Two of these gears, meshing with each other, take the drive from a pool robot's motor to its cross shaft. The yearly need is 80,000. One part must serve both shafts.

- Shafts: parallel, 30 mm apart, both 7 mm hexagons. Speed is the same on both: 110 rpm.
- Torque: 1.5 N m, or 1.75 at the motor's limit, in both directions.
- Along the shafts, from the robot's middle: both gears have the space from 71 to 82 mm. On the cross shaft a clip stands just inside 71, and a fixed bearing boss, 21 mm across, faces the gear at 82.4 and takes its end thrust. On the motor's shaft a 20 mm washer and screw clamp the gear from outside.

They run in open pool water with fine sand and get no grease.

Equal speeds and 30 mm between shafts give two equal gears. At module 1.5 each has 20 teeth. In acetal they can run wet without grease.

The limit torque puts 1.75 / 0.015 = 117 N on a tooth. Over the 9 mm in mesh that is about 32 MPa at the thinnest root with the force at the pitch line, half of acetal's yield of about 65 MPa. But sharp corners at the roots can double that stress, to about the yield, and start cracks as the load comes and goes. So every root corner has a radius of 0.4 mm. That holds the peak to about 1.5 times the plain stress, 48 MPa, and the radius stays clear of the mating tips, which pass 0.47 mm above the root.

Moulded teeth need draft, here 0.6 degrees. Because the motor's copy is fitted the other way round, the two tapers match and the flanks touch all along the mesh. That lets one mould serve both shafts.

A recess 8 mm deep leaves a 3 mm web, a rim and a hub about 13 mm across, so no section is thick enough to sink badly. The web stands 1 mm proud of the teeth as a 21 mm thrust face for the bearing boss. The hexagon bore is 7.1 mm across flats.

The model, in CadQuery:

```python
"""Transfer gear. Its web stands proud of the teeth, as a thrust face for the fixed bearing boss. The motor's copy is turned over."""

import math
import cadquery as cq

WALL = 2.5
DRAFT = 1
SLIGHT = 0.6
MODULE, BACKLASH = 1.5, 0.3
ROOT_R = 0.4  # in the corners between teeth and root, against cracks; it ends below the mating tips
TRANSFER_TEETH = 20
TRANSFER_IN, TRANSFER_OUT, TRANSFER_WIDE = 71, 82, 10
SHAFT_D, HEX, HEX_PLAY = 8, 7, 0.1  # the motor's shaft where it is round, the hexagon on both shafts, and the bore's play on it
BEARING_BOSS = 21


def lean(height, draft=DRAFT):
    return abs(height) * math.tan(math.radians(draft))


def polar(radius, degrees):
    return radius * math.cos(math.radians(degrees)), radius * math.sin(math.radians(degrees))


def post(d, z0, z1, draft=DRAFT):
    """A boss or a core: d across at z0, narrowing up to z1 by the draft."""
    return cq.Workplane("XY", origin=(0, 0, z0)).circle(d / 2).extrude(z1 - z0, taper=draft)


def hexagon(flats, z0, z1):
    """A hexagon bar with a corner on +x."""
    return cq.Workplane("XY", origin=(0, 0, z0)).polygon(6, flats / math.cos(math.radians(30))).extrude(z1 - z0)


def gear_line(teeth, tip, root, thin, z):
    """Involute teeth of 20 degrees with round root corners, one of them on +x."""
    pitch = MODULE * teeth / 2
    base, inner, outer = pitch * math.cos(math.radians(20)), pitch - root, pitch + tip
    middle = (2 * base + outer) / 3

    def roll(r):
        return math.sqrt(max(r * r / base ** 2 - 1, 0)) - math.acos(min(base / r, 1))

    def half(r):
        return math.degrees((math.pi * MODULE / 2 - thin) / (2 * pitch) + roll(pitch) - roll(r))

    def spot(r, side, k):
        return polar(r, k * 360 / teeth + side * half(r))

    line = cq.Workplane("XY", origin=(0, 0, z)).moveTo(*spot(inner, -1, 0))
    for k in range(teeth):
        if k:
            line = line.lineTo(*spot(inner, -1, k))
        line = (
            line.lineTo(*spot(base, -1, k))
            .threePointArc(spot(middle, -1, k), spot(outer, -1, k))
            .lineTo(*spot(outer, 1, k))
            .threePointArc(spot(middle, 1, k), spot(base, 1, k))
            .lineTo(*spot(inner, 1, k))
        )
    plan = cq.Face.makeFromWires(line.close().val())
    corners = [corner for corner in plan.Vertices() if math.hypot(corner.X, corner.Y) < inner + 0.01]
    return plan.fillet2D(ROOT_R, corners).outerWire()


def gear(teeth, z0, z1, tip=1.0, root=1.25, thin=BACKLASH / 2):
    """Tip and root are in modules. The teeth narrow toward z1; mating gears lean to match, so their flanks touch all along."""
    lines = []
    for z in (z0, z1):
        less = lean(z - z0, SLIGHT)
        lines.append(gear_line(teeth, tip * MODULE - less, root * MODULE + less, thin + 2 * less, z))
    return cq.Workplane(obj=cq.Solid.makeLoft(lines, True))


face, rim = TRANSFER_IN + TRANSFER_WIDE, MODULE * (TRANSFER_TEETH / 2 - 1.25) - WALL
result = (
    gear(TRANSFER_TEETH, face, TRANSFER_IN, thin=BACKLASH / 6)
    .union(post(BEARING_BOSS, face, TRANSFER_OUT))
    .cut(post(2 * rim, TRANSFER_IN, TRANSFER_OUT - 3))
    .union(post(SHAFT_D + 2 * WALL, TRANSFER_IN, TRANSFER_OUT - 3, -DRAFT))
    .cut(hexagon(HEX + HEX_PLAY, TRANSFER_IN, TRANSFER_OUT))
)
```
